Design the pinion that takes a servo motor's torque to the large gear turning a robot's column. Distances run from the motor's flange face, which has a pilot 3.5 high. The motor shaft is 32 mm in diameter and 58 long, with a 10 x 8 x 45 key centred at 31 and an M12 thread in its end. Behind the 32 mm length the shaft has a shoulder, 38 in diameter, at 4.5. A bearing of 50 x 72 x 12 is held in the housing from 66 to 78, and the pinion must go in through that 72 mm bore.

The mating gear has 98 teeth of module 2.5, lies 150 mm away between axes, and has its teeth from 126 to 150. Peak torque is 45 N m at 3,000 rpm, reversing all day in grease. Our shop can't grind hardened teeth. 300 a year.

The centre distance fixes 22 teeth: 2.5 × (22 + 98) / 2 = 150. They are 60 mm over the tips, so the pinion passes the 72 mm bore. They run from 124 to 150 and cover the mating face.

The teeth sit some 80 mm beyond the end of the motor shaft, and 45 N m puts 1.6 kN on them. Hung from the motor alone, that would load its bearing badly, so the pinion has a ground 50 mm seat for the bearing at 66, against a 54 mm shoulder.

The bore is 32 mm with a keyway. An M12 screw draws the pinion onto the shaft, against its shoulder at 4.5, with the head sunk 30 mm into the toothed end. The pinion's rear end therefore lies at 4.5 too: at 5, 0.5 mm short of that shoulder, the screw would pull the teeth back to 149.5 and leave 0.5 mm of the mating face uncovered. The keyway also starts at 4.5; were it to start at 5, a web of 0.5 mm would close its mouth and the pinion couldn't slide over the key. The rear end still clears the motor's pilot by 1 mm. A groove of 48 mm, just under the tooth root, lets the hob run out behind the teeth.

Since hardened flanks can't be ground here, I use 42CrMo4 already heat-treated, turn and grind it first, and hob last, so no quench distorts the teeth.

The model, in FreeCAD:

```python
"""J1 pinion."""

import math
import FreeCAD as App
import Part
from FreeCAD import Vector

LEAD = 0.5  # lead-in chamfer
TIGHT = 0.01  # a bearing's seat on its shaft, k5
SCREW_CLEAR, SCREW_SINK = 13.5, 20  # M12 end screw
KEY_W, KEY_HUB = 10, 3.3  # DIN 6885 A; hub: depth in the hub
SHAFT = 32
BACKLASH = 0.06
MODULE, TEETH = 2.5, 22
TEETH_LOW, TEETH_HIGH = 124, 150
TIP = MODULE * (TEETH + 2)
STEP = 360 / TEETH
J1_STEADY = 66  # from the motor's face to the bearing on its pinion
J1_PINION_REAR = 4.5  # it bears on the shoulder of the motor's shaft
J1_PINION_SEAT = 120
KEYWAY_HIGH = 56


def polar(radius, angle, z=0):
    return Vector(radius * math.cos(math.radians(angle)), radius * math.sin(math.radians(angle)), z)


def round_body(points):
    """A solid of revolution about Z from (diameter, z) corners."""
    corners = [Vector(d / 2, 0, z) for d, z in points]
    section = Part.Face(Part.makePolygon(corners + corners[:1]))
    return section.revolve(Vector(0, 0, 0), Vector(0, 0, 1), 360)


def tooth_gaps():
    """What the hob takes out between involute teeth of 20 degrees, one of which stands on X."""
    pitch, pressure = MODULE * TEETH / 2, math.radians(20)
    base, root, top = pitch * math.cos(pressure), pitch - 1.25 * MODULE, pitch + 1.2 * MODULE

    def half_gap(radius):
        roll = math.acos(min(base / radius, 1))
        return math.degrees((math.pi * MODULE / 2 + BACKLASH) / (2 * pitch) - math.tan(pressure) + pressure + math.tan(roll) - roll)

    def flank(radius, side):
        return polar(radius, side * half_gap(radius), TEETH_LOW)

    middle = (base + top) / 2
    outline = Part.Wire([
        Part.LineSegment(flank(root, -1), flank(base, -1)).toShape(),
        Part.Arc(flank(base, -1), flank(middle, -1), flank(top, -1)).toShape(),
        Part.LineSegment(flank(top, -1), flank(top, 1)).toShape(),
        Part.Arc(flank(top, 1), flank(middle, 1), flank(base, 1)).toShape(),
        Part.LineSegment(flank(base, 1), flank(root, 1)).toShape(),
        Part.LineSegment(flank(root, 1), flank(root, -1)).toShape(),
    ])
    gap = Part.Face(outline).extrude(Vector(0, 0, TEETH_HIGH - TEETH_LOW))
    return [gap.rotated(Vector(0, 0, 0), Vector(0, 0, 1), (k + 0.5) * STEP) for k in range(TEETH)]


bearing = 50 + TIGHT
outside = [
    (48 - 2 * LEAD, J1_PINION_REAR), (48, J1_PINION_REAR + LEAD), (48, J1_STEADY),
    (bearing - 2 * LEAD, J1_STEADY), (bearing, J1_STEADY + LEAD), (bearing, J1_STEADY + 12),
    (54 - 2 * LEAD, J1_STEADY + 12), (54, J1_STEADY + 12 + LEAD), (54, 108),
    (48, 108), (48, TEETH_LOW),
    (TIP - 2 * LEAD, TEETH_LOW), (TIP, TEETH_LOW + LEAD), (TIP, TEETH_HIGH - LEAD), (TIP - 2 * LEAD, TEETH_HIGH),
]
inside = [
    (SHAFT + 2 * LEAD, J1_PINION_REAR), (SHAFT, J1_PINION_REAR + LEAD), (SHAFT, 55),
    (40.4, 55), (40.4, 62),
    (SCREW_CLEAR + 2 * LEAD, 62), (SCREW_CLEAR, 62 + LEAD),
    (SCREW_CLEAR, J1_PINION_SEAT - LEAD), (SCREW_CLEAR + 2 * LEAD, J1_PINION_SEAT),
    (SCREW_SINK, J1_PINION_SEAT), (SCREW_SINK, TEETH_HIGH - LEAD), (SCREW_SINK + 2 * LEAD, TEETH_HIGH),
]

# half a step round, the seam of the round faces falls in a tooth gap and in the keyway
blank = round_body(outside + inside[::-1]).rotated(Vector(0, 0, 0), Vector(0, 0, 1), STEP / 2)
keyway = Part.makeBox(SHAFT / 2 + KEY_HUB, KEY_W, KEYWAY_HIGH - J1_PINION_REAR, Vector(0, -KEY_W / 2, J1_PINION_REAR))

result = blank.cut(keyway).cut(tooth_gaps())
Part.show(result)
```
